- Closes the back of a benchtop pump and holds the housing's rear band. 1,000 a year.
- Datum: the band's rear edge, and the centre of its outline. Sizes in mm; x to the right seen from the front, z up.
- The band is 137.5 x 252.5 inside at that edge, with corners of about R24, and about 146 x 261 outside.
- Band bosses for 3.5 mm tapping screws: (±54.5, ±112), ending 1 behind the edge.
- Chassis tabs with M4 nuts: (±43, ±62), 1.5 behind the edge. Their position scatters by a few tenths.
- The control board's edge stands 3 behind the datum. USB-B socket at (38.9, -28); 5.5 x 2.1 DC socket at (37.9, 30), for a plug up to 11 across.
- Up to 24 W of heat must leave by natural draught.
- Wiped with 70% ethanol, 5 to 40 °C.

A shallow tray with wells, slots and a lip, needed a thousand times a year, suits an injection mould. I use ABS with 3 mm walls and 2° of draft on the outer sides. Ethanol can craze bare ABS, so it is painted.

The tray is 139.8 x 254.8 mm, so it sits on the band's edge. A lip 3 mm deep enters the band with 0.3 mm of play and lines the two up. The tray stands 7 mm behind the edge; its inside is 4 mm behind, which clears the board by 1 mm.

Eight wells, 13 mm across, reach down to the bosses and tabs. Screw heads sink into 8.5 mm recesses and bear on 3 mm of plastic. The holes to the chassis are 5 mm for M4, to take up its scatter.

Ten slots of 3 x 50 mm lie in two groups, low and high, so warm air rises out and cool air follows. Together they open about 1,480 mm². That is 740 mm² in and 740 mm² out, 178 mm apart. With the air inside 28 K above a 40 °C room, the draught is 0.6 x 0.00074 x √(9.81 x 0.178 x 28 / 313) = 0.00018 m³/s, which carries only about 5 W of the 24 W. The other 19 W must pass through the housing's walls: some 0.17 m² at about 4 W/m²K sheds that at the same 28 K. So expect air of about 68 °C inside at full power in a 40 °C room, and choose the parts on the control board for it.

The brief wants all 24 W to leave by draught, so the slots as drawn miss it. Each group must grow to ten slots of 5 x 70 mm, 7 mm from centre to centre, with a rib behind them down the middle; the groups' centres then lie 83 mm above and below the datum. That opens 3,450 mm² in and as much out, and 0.6 x 0.00345 x √(9.81 x 0.166 x 28 / 313) = 0.00079 m³/s carries about 24 W at the same 28 K.

The part in build123d (millimetres):

```python
"""Rear cover. Depths (y) run back from the pump's front face and heights (z) up from the bench,
so the brief's datum lies at (0, 138, 138.5). "The cover" below is the housing's front cover, ahead of the band."""

from math import radians, tan
from build123d import *

CLEAR = {1.6: 1.8, 3: 3.4, 4: 4.5}
UP = (0, 0, 1)
FRONT = (0, -1, 0)
BACK = (0, 1, 0)
LEFT = (-1, 0, 0)
ON, UNDER = (Align.CENTER, Align.CENTER, Align.MIN), (Align.CENTER, Align.CENTER, Align.MAX)
MID_Z = 138.5
WALL = 3
DRAFT = 0.5  # of the housing's sides
COVER_W, COVER_H, COVER_R, COVER_D = 135, 250, 23, 104
LIP_L = 3
LIP_PLAY = 0.3
BAND_W = 146
BAND_D = 33
BAND_WALL = 4.4
BAND_GAP = 1  # behind the cover's shoulder; it takes up the scatter of the chassis's length
BAND_OUT, BAND_Y = (BAND_W - COVER_W) / 2, COVER_D + BAND_GAP + BAND_D / 2
LIP_OUT = BAND_OUT - BAND_WALL + BAND_D / 2 * tan(radians(DRAFT)) - LIP_PLAY
BAND_SCREWS = [(54.5 * x, MID_Z + 112 * z) for x, z in ((1, 1), (-1, 1), (-1, -1), (1, -1))]
REAR_Y, REAR_D, REAR_OUT, REAR_EDGE = BAND_Y + BAND_D / 2, 7, 2.4, 4
BOSS_Y = REAR_Y + 1
VENT_W, VENT_L, VENTS = 3, 50, [(0, z + 7 * k) for z in (36, 214) for k in range(5)]
CHASSIS_W = 108
WING_Z = (68.5, 208.5)
TAB_H = 16
TAB_Y = 139.5
REAR_SCREWS = [(x, z) for z in (WING_Z[0] + TAB_H / 2, WING_Z[1] - TAB_H / 2) for x in (-43, 43)]
STANDOFF_L, BOARD_T = 8, 1.6
BOARD_AT = Plane((CHASSIS_W / 2 - STANDOFF_L, 141, 88.5), x_dir=FRONT, z_dir=LEFT)
USB_V, JACK_V = 22, 80


def at(x, y, z, out=UP):
    """A place on a face whose normal is out."""
    return Plane((x, y, z), z_dir=out).location


def facing(y):
    """The upright plane at depth y, seen from the front."""
    return Plane.XZ.offset(-y)


def hole(d, depth, *places):
    with Locations(*places):
        Cylinder(d / 2, depth, align=UNDER, mode=Mode.SUBTRACT)


def shell_outline(out):
    """The outline of the cover's face, grown by out."""
    return Pos(0, MID_Z) * RectangleRounded(COVER_W + 2 * out, COVER_H + 2 * out, COVER_R + out, mode=Mode.PRIVATE)


def shell_body(out, y0, y1, draft=0):
    """That outline from depth y0 to y1, growing by the draft on the way."""
    with BuildPart() as body:
        with BuildSketch(facing(y0)):
            add(shell_outline(out))
        extrude(amount=y0 - y1, taper=-draft)
    return body.part


def rear_room():
    with BuildPart() as room:
        add(shell_body(REAR_OUT - WALL, REAR_Y - LIP_L, REAR_Y + REAR_D - WALL, -2 * DRAFT))
        fillet(room.faces().sort_by(Axis.Y)[-1].edges(), REAR_EDGE - WALL)
    return room.part


back = REAR_Y + REAR_D
socket_x = BOARD_AT.origin.X - BOARD_T
with BuildPart() as rear:
    add(shell_body(REAR_OUT, REAR_Y, back, -4 * DRAFT))
    fillet(rear.faces().sort_by(Axis.Y)[-1].edges(), REAR_EDGE)
    add(shell_body(LIP_OUT, REAR_Y, REAR_Y - LIP_L))
    add(rear_room(), mode=Mode.SUBTRACT)
    for screws, seat, d in ((REAR_SCREWS, TAB_Y, CLEAR[4] + 0.5), (BAND_SCREWS, BOSS_Y, CLEAR[4] - 0.3)):  # screw wells
        with Locations(*[at(x, seat, z, BACK) for x, z in screws]):
            Cylinder(6.5, back - seat - WALL + 0.5, align=ON)
        hole(8.5, back - seat - WALL, *[at(x, back, z, BACK) for x, z in screws])
        hole(d, back - seat, *[at(x, back, z, BACK) for x, z in screws])
    with BuildSketch(facing(back)):  # vents, and openings for the USB-B and 5.5 x 2.1 sockets
        with Locations(*VENTS):
            SlotOverall(VENT_L, VENT_W)
        with Locations((socket_x - 5.5, BOARD_AT.origin.Z + USB_V)):
            RectangleRounded(13, 14, 1)
        with Locations((socket_x - 6.5, BOARD_AT.origin.Z + JACK_V)):
            Circle(6)
    extrude(amount=WALL, mode=Mode.SUBTRACT)

result = rear.part
```
